Please design the rear closure of a lathe chuck. It keeps chips out of the gears and stops the scroll, a rotating ring, from dropping back off its hub.

Sizes in mm; z runs forward from the chuck's mounting face. The hub is 95.98 across with a 65 bore. Its end face, at z 13, has M6 holes at radius 40.5, at 30°, 150° and 270°. Around it is a 160 cavity, open to the rear. The back plate's spigot reaches z 4. The scroll's rear face, radius 48 to 54, runs at z 38 and needs 0.05 of play. Three pinions lie at z 26, at 90°, 210° and 330°. Their 14.95 shafts enter the hub; their teeth start at radius 54 and come down to z 11.2.

The gears push the scroll forward, so the closure carries little load. Bar of 55 passes through. Quantity: 3,000 a year.

Two jobs at different depths give a plate with a collar. The plate fills the cavity at 159.6 mm across. It runs from z 5.5 to 10.5, between the back plate's spigot and the pinion teeth. The collar reaches z 37.95 and leaves the scroll its 0.05 mm.

The collar's 96.1 mm bore centres the cover on the hub, and its 106 mm outside clears the pinion teeth by 1 mm. Three notches, 18 mm wide and open at the collar's front end, let it slide over the pinion shafts already in place.

Since the load is small, plain cast iron will do. Sand casting gives plate and collar in one piece, and walls of about 5 mm suit it. Turning finishes the bore, the collar's face and the seat on the hub 24.95 mm behind it, which sets the scroll's play. It also finishes the collar's outside and the plate's rim and faces: with 0.2 mm of room in the cavity and 0.7 mm behind the pinion teeth, the plate can't stay as cast. The middle is 7.5 mm thick where it seats on the hub, enough to sink the screws' button heads, 3.3 mm high, by 3.5 mm and keep them clear of the back plate. The 6 mm heads of cap screws would reach z 3 and strike its spigot.

CAD program (CadQuery, mm):

```python
"""Cover. Its collar is centred on the hub and backs the scroll."""

import cadquery as cq

PLAY = 0.05
BREAK = 0.5  # chamfer at the front mouth of the collar's bore
SCROLL_BACK = 38
BORE_D = 65
HUB_D = 96
HUB_Z = 13
JAW_ANGLES, PINION_ANGLES = (150, 270, 30), (90, 210, 330)  # of the screws and of the notches
COVER_D, COVER_Z, COVER_T, NOTCH_W, NOTCH_Z = 159.6, 5.5, 5, 18, 17
COLLAR_BORE, COLLAR_D, COLLAR_TOP = HUB_D + 0.1, 106, SCROLL_BACK - PLAY
COVER_SCREW_R, COVER_HOLE_D, COVER_SINK_D, COVER_SINK_H = 40.5, 6.6, 11, 3.5

cover = (
    cq.Workplane("XZ")
    .polyline([
        (BORE_D / 2, COVER_Z), (COVER_D / 2, COVER_Z), (COVER_D / 2, COVER_Z + COVER_T), (COLLAR_D / 2, COVER_Z + COVER_T),
        (COLLAR_D / 2, COLLAR_TOP), (COLLAR_BORE / 2 + BREAK, COLLAR_TOP), (COLLAR_BORE / 2, COLLAR_TOP - BREAK),
        (COLLAR_BORE / 2, HUB_Z), (BORE_D / 2, HUB_Z),
    ])
    .close()
    .revolve(360, (0, 0, 0), (0, 1, 0))
)

# notches for the pinions' pilots
notches = (
    cq.Workplane("XY", origin=(0, 0, NOTCH_Z))
    .polarArray(COLLAR_BORE / 2, PINION_ANGLES[0], 360, 3)
    .rect(NOTCH_W, NOTCH_W)
    .extrude(COLLAR_TOP)
)
cover = cover.cut(notches)

# screw holes, counterbored from below
underside = cq.Workplane("XY", origin=(0, 0, COVER_Z))
cover = (
    cover.copyWorkplane(underside)
    .polarArray(COVER_SCREW_R, JAW_ANGLES[0], 360, 3)
    .circle(COVER_HOLE_D / 2)
    .cutThruAll()
    .copyWorkplane(underside)
    .polarArray(COVER_SCREW_R, JAW_ANGLES[0], 360, 3)
    .circle(COVER_SINK_D / 2)
    .cutBlind(COVER_SINK_H)
)

result = cover
```
